- Sits on top of a mast and gathers the liquid lines of a laboratory machine before they arch to its moving arm.
- Datum: centre of the mast's top end; distances run to the right.
- The mast is an upright round rod, 8 mm across, straight for at least 25 mm below its top.
- Four lines of 3 mm arrive from the left above the mast and join a wrapped bundle, 12 mm across, which stands upright at 51 mm.
- Two lines rise from below: one of 2.5 mm at 17 mm, one of 3 mm at 30 mm.
- Moving hoses pull lightly, about 2 N. No line may be pinched or chafed.
- Reagent drips are possible.
- The operator must be able to turn it on the mast and fix it again.
- Yearly need: 150.

At 150 a year a mould does not pay, so this is milled from acetal. It cuts cleanly, withstands drips and is kind to soft tubing. Tumbling takes off the sharp edges.

The body is a bar 73 mm long and 18 mm wide, with a deeper block at the mast end. A blind socket, 8.1 mm across and 21 mm deep, drops over the rod, and its end sets the height. An M4 set screw from the left locks the direction.

The four upper lines lie in an open groove 10 mm wide and 12 mm deep, two beside two, so they can be laid in without threading. Six millimetres of material remain between groove and socket. The groove leads into a 14 mm hole for the 12 mm bundle, with 2 mm walls beside it. That is thin, but the pull is only 2 N. The two rising lines pass through 5.5 mm holes with room to slide.

The model, in OpenSCAD:

```openscad
// Tube holder.

$fn = 96;

MAST_D = 8;
HOLDER_W = 18;
HOLDER_REACH = 51;
BUNDLE_D = 12;

w = HOLDER_W / 2;
top = 18;
eps = 0.01;

module block(x0, x1, y0, y1, z0, z1) {
    translate([x0, y0, z0])
        cube([x1 - x0, y1 - y0, z1 - z0]);
}

// Goes down from the origin, and opens the face there.
module hole(d, depth) {
    translate([0, 0, -depth])
        cylinder(d = d, h = depth + eps);
}

difference() {
    union() {
        block(-12, HOLDER_REACH + 10, -w, w, -7, top);
        block(-12, 12, -w, w, -21, top);
    }

    // the thin lines gather in this groove
    block(-12 - eps, HOLDER_REACH, -5, 5, 6, top + eps);

    // bundle
    translate([HOLDER_REACH, 0, top])
        hole(BUNDLE_D + 2, 25 + eps);

    // screws through the floor of the groove
    for (x = [17, 30])
        translate([x, 0, 6])
            hole(5.5, 13 + eps);

    // mast, from below
    translate([0, 0, -21])
        rotate([180, 0, 0])
            hole(MAST_D + 0.1, 21);

    // holder screw, from the left into the mast hole
    translate([-MAST_D / 2 - 8, 0, -12])
        rotate([0, -90, 0])
            hole(4, 10);
}
```
